Four posts hold up the deck frame of a delivery robot, each between a 20 mm square foot pad and the frame's underside, 193.8 mm above the pad's top. An M6 screw from below ends 1 mm above that top, in the pad's middle; a wall at 45 degrees passes 17 mm from the axis of the front posts, and the edge of a plate 14 mm from that of the rear ones, and the frame is lowered past both. In hard braking a post takes up to 350 N down and 40 N sideways at its top, and 800 are needed a year.

A 20 x 20 x 1.5 mm tube in S235, sawn square to 193.8 mm and welded at both ends, does the whole job. It matches the foot pad's outline, and its hollow takes the end of the screw.

The load is small. 350 N on about 110 mm² is 3 MPa. If the foot holds no moment at all, 40 N x 194 mm = 7.8 N m bends the top, which on 607 mm³ makes 13 MPa.

Room sets the upper limit. The 20 mm tube's rounded corner reaches 13.3 mm from the axis, which leaves nearly 4 mm to the sloping wall, and its flat side leaves 4 mm to the plate. A 25 mm tube would leave under half a millimetre at the wall, too little for welded frames that are lowered into place.

The part in CadQuery (millimetres):

```python
"""Post."""

import cadquery as cq

SKIN = 1.2
THICK = 3
DECK_Z = 358
DECK_UNDER = DECK_Z - SKIN
PAN_Z = 112
PAN_TOP = PAN_Z + THICK
TUBE, TUBE_WALL, TUBE_R = 20, 1.5, 2
BEAM_Z = DECK_UNDER - TUBE / 2
FOOT_T = 8
POST_Z = PAN_TOP + TUBE + FOOT_T  # the foot pad's top; the pad stands on a hollow 20 mm tube, and the screw clamps across it, tightened to 5 N m
POST_L = BEAM_Z - TUBE / 2 - POST_Z


def tube(width, height, length):
    """EN 10305-5 rectangular tube."""
    outer = cq.Workplane("XY").rect(width, height).extrude(length).edges("|Z").fillet(TUBE_R)
    bore = (
        cq.Workplane("XY")
        .rect(width - 2 * TUBE_WALL, height - 2 * TUBE_WALL)
        .extrude(length)
        .edges("|Z")
        .fillet(TUBE_R - TUBE_WALL)
    )
    return outer.cut(bore)


result = tube(TUBE, TUBE, POST_L)
```
